- The air hose on an astronaut figure, from backpack to helmet. It is for looks and carries nothing.
- Datum in mm: y behind the figure's seam, z above the desk. Both ends lie in one upright plane.
- Sockets: 6.2 recesses that open straight to the rear, floors at (y 37, z 63.3) and (43.8, 104.7). In each floor is a 4.8 hole through a 1.6 web with a 30° lead-in; beyond it, a room 5.9 across and 8 deep.
- The lower hole opens into a loudspeaker's sealed air space and must not leak.
- The helmet, a ball of radius 51.5 about (0, 118.5), lies in front. Stay within y 80.
- People will pull on it: 10 N. It is pushed in by hand, from outside.
- Indoors; 100,000 a year.

Since nothing flows through it, the hose is a solid 6 mm rod. That makes the ends firm enough to push in and leaves no path for air.

Each end has a neck 5.1 mm across in the 4.8 mm hole, and this 0.3 mm of squeeze seals the speaker's space. The neck is 1.9 mm long, so the barb gets past the 1.6 mm web with a little to spare. The barb is 5.8 mm at its shoulder and tapers to 4 mm over 2.2 mm. I estimate that each end holds about 15 N, to be tested.

Silicone of 60 Shore A can squeeze through the hole and spread again. Wetting the ends with alcohol helps. I mould the hose in its final curve, with bends of 7 to 25 mm radius, so that it doesn't strain at its sockets. The curve is flat, so two plates that part on its plane are enough. It stands out to y 66.

The part in build123d (millimetres):

```python
"""Hose. In the plane x = 0, with a barb at each end. Silicone of 60 Shore A; its ends are wetted with alcohol and pushed in."""

import math
from build123d import *

POST_DRAFT = 0.8
HOSE_D = 6
HOSE_BARB = (5.8, 4, 2.2)  # its shoulder and its tip across, and its length
HOSE_NECK = (5.1, 1.9)
HOSE_LOW, HOSE_HIGH = (37, 63.3), (43.8, 104.7)  # y and z of its shoulders
HOSE_BENDS = [(44.4, HOSE_LOW[1], 7), (49.3, 75.3, 25), (59.3, 87.5, 25), (67.6, HOSE_HIGH[1], 7.5)]  # y and z of the corner, radius


def across(y, x=0.0, z=0.0):
    """A sketch plane square to y, in which x and y are the hose's x and z."""
    return Plane((x, y, z), x_dir=(1, 0, 0), z_dir=(0, -1, 0))


def post(x, z, tip, root, d, draft=POST_DRAFT):
    """A round post or hole along y: d across at its tip, and wider toward its root."""
    plane, high = Plane((x, tip, z), x_dir=(0, 0, 1), z_dir=(0, root - tip, 0)), abs(root - tip)
    if not draft:
        return Solid.make_cylinder(d / 2, high, plane)
    return Solid.make_cone(d / 2, d / 2 + high * math.tan(math.radians(draft)), high, plane)


(barb, tip, long), (waist, reach) = HOSE_BARB, HOSE_NECK
with BuildPart() as hose:
    with BuildLine(Plane.YZ) as path:
        FilletPolyline(HOSE_LOW, *[bend[:2] for bend in HOSE_BENDS], HOSE_HIGH, radius=[bend[2] for bend in HOSE_BENDS])
    with BuildSketch(across(HOSE_LOW[0], 0, HOSE_LOW[1])):
        Circle(HOSE_D / 2)
    sweep(path=path.line)
    for y, z in (HOSE_LOW, HOSE_HIGH):
        add(post(0, z, y, y - reach, waist, 0))
        add(post(0, z, y - reach - long, y - reach, tip, math.degrees(math.atan((barb - tip) / 2 / long))))

result = hose.part
```
